Between the glass lip and the lid of a 2 L fermenter lies a ring that seals to both, touches the culture and goes through steam at 121 °C. Its underside is held 0.8 mm above the lip, which is 100 mm inside and carries a soft 103 × 5 mm O-ring that needs a fifth of squeeze; four M5 screws on radius 76 mm, at 58°, 148°, 238° and 328° round the vessel's axis, come up from a lower ring, pull this one onto spacers and go on through the lid to hand nuts. The lid's 100 mm boss enters from above, its O-ring presses on the top face between radius 54.1 and 58.3, and four baffles on a cage 100.1 mm across hang there every 90° from 17.5°, by lugs 1.5 mm thick, 3 mm high and reaching radius 52.3; 200 a year.

Both faces seal and the bore is wetted, so this is a 316L ring, turned from a laser-cut blank, with the notches milled afterwards.

The 100.5 mm bore lets the baffle cage through and centres the lid's boss with 0.25 mm all round. In the underside a groove 3.2 mm deep, with the 0.8 mm gap to the lip, leaves the 5 mm O-ring 4 mm of height. The groove is 6.6 mm wide, so cord of 19.6 mm² has 26.4 mm² to bulge into.

Four notches in the top, 3 mm wide and 4 mm deep, take the baffles' lugs, which then lie 1 mm below the face and don't hold the lid off it. The notches end at radius 53, 1.1 mm inside the lid's O-ring, so its sealing face is unbroken.

Notch and groove overlap in plan, and that sets the thickness: 4 mm, 1.8 mm of metal between them and 3.2 mm make 9 mm. The M5 threads run through all of it. The outside is 164 mm, 3.5 mm beyond the threads.

The part in build123d (millimetres):

```python
"""Flange ring."""

from build123d import *

UP = (Align.CENTER, Align.CENTER, Align.MIN)
CUT = Mode.SUBTRACT
EDGE = 0.5
BOLT_R = 76
STUD_AT = (58, 148, 238, 328)
RING_D, RING_GAP = 164, 3
SUPPORT_Z = 308
SUPPORT_T = 11
FLANGE_Z, FLANGE_T, FLANGE_BORE = SUPPORT_Z + SUPPORT_T + RING_GAP, 9, 100.5
GLASS_GROOVE_R = 54.8
GLASS_GROOVE_W = 6.6
GLASS_GROOVE_H = 3.2
BAFFLE_AT = 17.5
LUG_Z = 327
NOTCH_W = 3
NOTCH_R = 53


def rod(d, z0, z1, mode=Mode.ADD):
    with Locations((0, 0, z0)):
        Cylinder(d / 2, z1 - z0, align=UP, mode=mode)


def bore(d, z0, z1):
    rod(d, z0, z1, CUT)


def bevel(piece, d, z, size=EDGE):
    """Chamfers the round edge of that diameter and height."""
    rims = piece.edges().filter_by(GeomType.CIRCLE)
    chamfer([e for e in rims if abs(2 * e.radius - d) < 0.01 and abs(e.arc_center.Z - z) < 0.01], size)


def around(r, angle, z=0):
    return Rot(0, 0, angle) * Pos(r, 0, z)


with BuildPart() as ring:
    rod(RING_D, 0, FLANGE_T)
    for z in (0, FLANGE_T):
        bevel(ring, RING_D, z)
    bore(FLANGE_BORE, 0, FLANGE_T)
    bevel(ring, FLANGE_BORE, FLANGE_T)
    with BuildSketch():
        Circle(GLASS_GROOVE_R + GLASS_GROOVE_W / 2)
        Circle(GLASS_GROOVE_R - GLASS_GROOVE_W / 2, mode=CUT)
    extrude(amount=GLASS_GROOVE_H, mode=CUT)
    with BuildSketch(Plane.XY.offset(FLANGE_T)):
        with PolarLocations(NOTCH_R - 2 * NOTCH_W, 4, BAFFLE_AT):
            SlotOverall(4 * NOTCH_W, NOTCH_W)
    extrude(amount=LUG_Z - FLANGE_Z - FLANGE_T, mode=CUT)
    with Locations(*[around(BOLT_R, a) for a in STUD_AT]):
        bore(5, 0, FLANGE_T)

result = ring.part
```
